This is the moving half of a drone arm's folding hinge, joining a 58 mm carbon tube to a fork on the frame. With x along the arm's axis from abreast of the hinge pin and y toward the folding side, the vertical 12 mm pin stands at y = 22 in two 14 mm bushes with 1 mm flanges, between fork cheeks 60.2 mm apart that end at x = 27, and carries a 20 × 42 mm roller between the bushes to keep the leads off it; the fork's back lies at y = 46.7 when the arm is folded; the tube starts at x = 35, the open arm stops on a fork wall at y = -32.5 that ends at x = 62, a latch hooks the outer 5 mm at both ends of an 8 × 40 mm upright pin at (80, -42), and its sprung bolt, with a 9 mm head ending at (99, -71) and lying 24° off the arm, must catch on this part. The rotor, tilted 5° toward the folding side, lifts 716 N at x = 859 with 55 N·m of reaction, which also pushes toward the fold, two 8 mm leads, a 12 mm hose and three 4 mm leads must pass through a 129.5° fold, and we need 12,000 a year outdoors.

Lift puts 716 × 0.859 = 615 N·m into the hinge. Bushes at the top and bottom of a 58 mm high body act about 50 mm apart, so each takes 12.3 kN. With their flanges the body fills 60 mm of the fork's 60.2 mm. A die casting holds 58 mm across its parting line only to about ±0.3 mm, so with the seats under the flanges left as cast, some bodies would jam in the fork. Each seat is therefore cast as a 22 mm round pad with 0.4 mm of stock, and the two are faced to 58 mm, +0/-0.1, over both, which leaves 0.2 to 0.3 mm of play.

The shape is intricate and the volume high, so it is die cast with slides, then bored, reamed and faced where it must fit.

The tube is bonded 81 mm deep in a 58.4 mm bore, leaving 0.2 mm of epoxy all round. The peak pressure is about 6 × 561,000 / (58 × 81²) = 8.8 MPa. A 6 mm cross dowel backs the glue. The barrel is 65 mm across, so its side meets the fork wall directly.

Behind the tube a room 44 mm high lets leads and hose pass the pin, and it opens sideways for the folded position. Triangular pockets lighten the block beside the pin and keep its walls even. A 30 mm high boss carries the latch pin and leaves 5 mm of it free at each end, and a small lip catches the bolt.

The model, in FreeCAD:

```python
"""Knuckle."""

import math
import FreeCAD as App
import Part
from FreeCAD import Vector

TUBE_D = 58
TUBE_START = 35
BOND_LINE = 0.2
PIVOT = (0, 22)
KNUCKLE_H = 29
KNUCKLE_D, KNUCKLE_END, KNUCKLE_PIN = 65, 116, 100
LEVER_AT, KEEPER_AT, LEVER_SPLAY = (66, -59), (80, -42), 24
EAR_H = 15
BOLT_Y = 2.5
BOLT_START = 35
X, Z = Vector(1, 0, 0), Vector(0, 0, 1)
STOCK = 0.4  # left on cast faces for machining
XY = App.Placement()
YZ = App.Placement(Vector(0, 0, 0), App.Rotation(Vector(1, 1, 1), 120))
SIDE = App.Placement(Vector(0, 0, 0), App.Rotation(X, 90))  # sketches in x and z, raised toward -y


def sin(a):
    return math.sin(math.radians(a))


def cos(a):
    return math.cos(math.radians(a))


def tan(a):
    return math.tan(math.radians(a))


def turned(point, angle, origin=(0, 0)):
    """A corner (x, y) or (x, y, radius), turned about the origin and moved there."""
    x, y, *radius = point
    return (origin[0] + x * cos(angle) - y * sin(angle), origin[1] + x * sin(angle) + y * cos(angle), *radius)


def box(x0, x1, y0, y1, r=0):
    return [(x0, y0, r), (x1, y0, r), (x1, y1, r), (x0, y1, r)]


def strip(a, b, width, r=0):
    """The corners of a rib from a to b."""
    angle = math.degrees(math.atan2(b[1] - a[1], b[0] - a[0]))
    return [turned(p, angle, a) for p in box(0, math.dist(a, b), -width / 2, width / 2, r)]


def around(corners, z=0):
    """Each corner with its radius, and the unit ways to the corner before and after."""
    for k, (x, y, *r) in enumerate(corners):
        here = Vector(x, y, z)
        before = Vector(*corners[k - 1][:2], z)
        after = Vector(*corners[(k + 1) % len(corners)][:2], z)
        yield here, r[0] if r else 0, (before - here).normalize(), (after - here).normalize()


def inset(corners, by):
    """The same outline, smaller all round."""
    hand = math.copysign(1, sum(a[0] * b[1] - a[1] * b[0] for a, b in zip(corners, corners[1:] + corners[:1])))
    moved = []
    for here, r, back, on in around(corners):
        opening = on.cross(back).z * hand
        p = here + (back + on) * (by / opening)
        moved.append((p.x, p.y, r and max(r - math.copysign(1, opening) * by, 0.3)))
    return moved


def path(corners, z):
    """For each corner: where its arc begins, its middle (None if sharp) and where it ends."""
    for here, r, back, on in around(corners, z):
        half = math.degrees(back.getAngle(on)) / 2
        middle = here + (back + on).normalize() * (r / sin(half) - r) if r else None
        yield here + back * (r / tan(half)), middle, here + on * (r / tan(half))


def sketch(corners, z):
    stops = list(path(corners, z))
    edges = []
    for (start, middle, end), after in zip(stops, stops[1:] + stops[:1]):
        if middle is not None:
            edges.append(Part.Arc(start, middle, end).toShape())
        if (after[0] - end).Length > 1e-6:
            edges.append(Part.LineSegment(end, after[0]).toShape())
    return Part.Wire(edges)


def pad(corners, z0, z1, draft, on=XY):
    """An outline raised from z0 to z1; it narrows on the way by the draft."""
    top = inset(corners, abs(z1 - z0) * tan(draft))
    solid = Part.makeLoft([sketch(corners, z0), sketch(top, z1)], True, True)
    solid.Placement = on
    return solid


def twin_pad(corners, half, draft=1):
    """An outline raised both ways from a parting plane."""
    return [pad(corners, 0, way * half, draft) for way in (1, -1)]


def flat_walled(solid):
    """The solid with true planes as its flat walls, so that walls in line can merge."""
    faces = []
    for face in solid.Faces:
        if not isinstance(face.Surface, Part.Plane) and face.findPlane():
            points = [v.Point for v in face.OuterWire.OrderedVertexes]
            face = Part.Face(Part.makePolygon(points + points[:1]))
        faces.append(face)
    skin = Part.makeCompound(faces)
    skin.sewShape()
    return Part.makeSolid(skin)


def lathe(profile, on=XY):
    """The solid that corners (r, z) sweep about a plane's normal."""
    points = [Vector(r, 0, z) for r, z in profile]
    solid = Part.Face(Part.makePolygon(points + points[:1])).revolve(Vector(0, 0, 0), Z, 360)
    solid.Placement = on
    return solid


def peg(at, d, z0, z1, draft=0):
    """A round boss or cored hole, d across at z0, narrowing toward z1 by the draft."""
    profile = [(0, z0), (d / 2, z0), (d / 2 - abs(z1 - z0) * tan(draft), z1), (0, z1)]
    return lathe(profile, App.Placement(Vector(*at, 0), App.Rotation()))


def in_lever(*corners):
    """From the lever's coordinates into the arm's."""
    return [turned(p, -LEVER_SPLAY, LEVER_AT) for p in corners]


GRID_X, GRID_Y = (5, 57), 45
KNUCKLE_LAND = (21, -34)  # the room's side wall ends in a land, and not in a knife edge
KNUCKLE_BORE = TUBE_D + 2 * BOND_LINE
KNUCKLE_SEAT = 22  # round pads under the bushes' flanges, faced to 58 +0/-0.1 over both
KNUCKLE_HOLES = [(Vector(*PIVOT, KNUCKLE_H), 14, 2 * KNUCKLE_H + 2), (Vector(*KEEPER_AT, EAR_H), 8, 2 * EAR_H + 2),
                 (Vector(KNUCKLE_PIN, 0, KNUCKLE_D / 2), 6, KNUCKLE_D + 2)]


def knuckle_room():
    """Behind the tube: the cables' way past the pin, open to the side where they leave when the arm is folded."""
    room = flat_walled(pad(box(-26, 33, -22.1, 22.1, 3), -22, TUBE_START - 5, 1, YZ))
    room = room.fuse(flat_walled(pad(box(20, 70, -22, 22, 3), -22, GRID_X[0] - 1, 1, YZ))).removeSplitter()
    return room.fuse(flat_walled(pad(box(KNUCKLE_LAND[1], 0, -22.1, 22.1, 3 * 0), -22, KNUCKLE_LAND[0], 1, YZ))).removeSplitter()


def knuckle_casting():
    x0, x1 = GRID_X
    middle, wide, high = (x0 + x1) / 2 + 1, 22, 25.5
    upper, lower = twin_pad([(25, -31), (TUBE_START, -31, 2), (TUBE_START, 20), (x1, 20), (x1, GRID_Y, 2), (-18, GRID_Y, 20), (-18, 8, 14)], KNUCKLE_H)
    knuckle = upper.fuse(lower).removeSplitter()
    for sx, deep in ((-1, 8), (1, 19)):  # a grid of ribs
        cells = [[(middle + sx * a[0] * wide, sz * a[1] * high), (middle + sx * b[0] * wide, sz * b[1] * high), (middle + sx * wide / 2, sz * high / 2)]
                 for sz in (1, -1) for a, b in (((0, 0), (1, 0)), ((1, 0), (1, 1)), ((1, 1), (0, 1)), ((0, 1), (0, 0)))]
        knuckle = knuckle.cut([pad([(x, z, 0.9) for x, z, _ in inset(cell, 1)], -GRID_Y, -GRID_Y + deep, 2, SIDE) for cell in cells])
    knuckle = knuckle.fuse(lathe([(0, TUBE_START - 4), (KNUCKLE_D / 2 - 3, TUBE_START - 4), (KNUCKLE_D / 2, TUBE_START - 1), (KNUCKLE_D / 2, KNUCKLE_END - 0.8), (KNUCKLE_D / 2 - 0.8, KNUCKLE_END), (0, KNUCKLE_END)], YZ)).removeSplitter()
    bosses = []
    for way in (1, -1):
        bosses.append(peg(KEEPER_AT, 16, 0, way * EAR_H, 1.5))
        bosses.append(peg((KNUCKLE_PIN, 0), 14, way * KNUCKLE_H, way * KNUCKLE_D / 2, 5))
        bosses.append(peg(PIVOT, KNUCKLE_SEAT, way * (KNUCKLE_H - 1), way * (KNUCKLE_H + STOCK), 1.5))
    bosses += twin_pad(strip(KEEPER_AT, (KEEPER_AT[0] + 12, -26), 6), EAR_H - 1, 1.5)
    bosses += twin_pad([(KEEPER_AT[0], -28), *in_lever((13, 14), (13, -8, 2), (39, -8, 1), (39, BOLT_Y - 4.6), (BOLT_START - 0.5, BOLT_Y - 4.6), (BOLT_START - 0.5, 14)), (106, -28)], 3, 2)  # the latch bolt catches behind its lip
    for boss in bosses:
        knuckle = knuckle.fuse(boss).removeSplitter()
    knuckle = knuckle.cut(knuckle_room()).removeSplitter()
    for way in (1, -1):
        knuckle = knuckle.cut(peg(KEEPER_AT, 7.2, way * EAR_H, 0, 1.5))
    return knuckle.cut(lathe([(0, TUBE_START - 5), (24.5, TUBE_START - 5), (24.7, TUBE_START + 0.4), (27.4, TUBE_START + 0.4), (28.8, KNUCKLE_END - 3), (30.1, KNUCKLE_END), (0, KNUCKLE_END)], YZ)).removeSplitter()


knuckle = knuckle_casting()
knuckle = knuckle.cut(lathe([(0, TUBE_START), (KNUCKLE_BORE / 2, TUBE_START), (KNUCKLE_BORE / 2, KNUCKLE_END), (0, KNUCKLE_END)], YZ)).removeSplitter()
for way in (1, -1):
    knuckle = knuckle.cut(peg(PIVOT, KNUCKLE_SEAT + 2, way * KNUCKLE_H, way * (KNUCKLE_H + 1))).removeSplitter()  # faces the bushes' seats
for at, d, depth in KNUCKLE_HOLES:
    knuckle = knuckle.cut(Part.makeCylinder(d / 2, depth, at, -Z))

result = knuckle.removeSplitter()
Part.show(result)
```
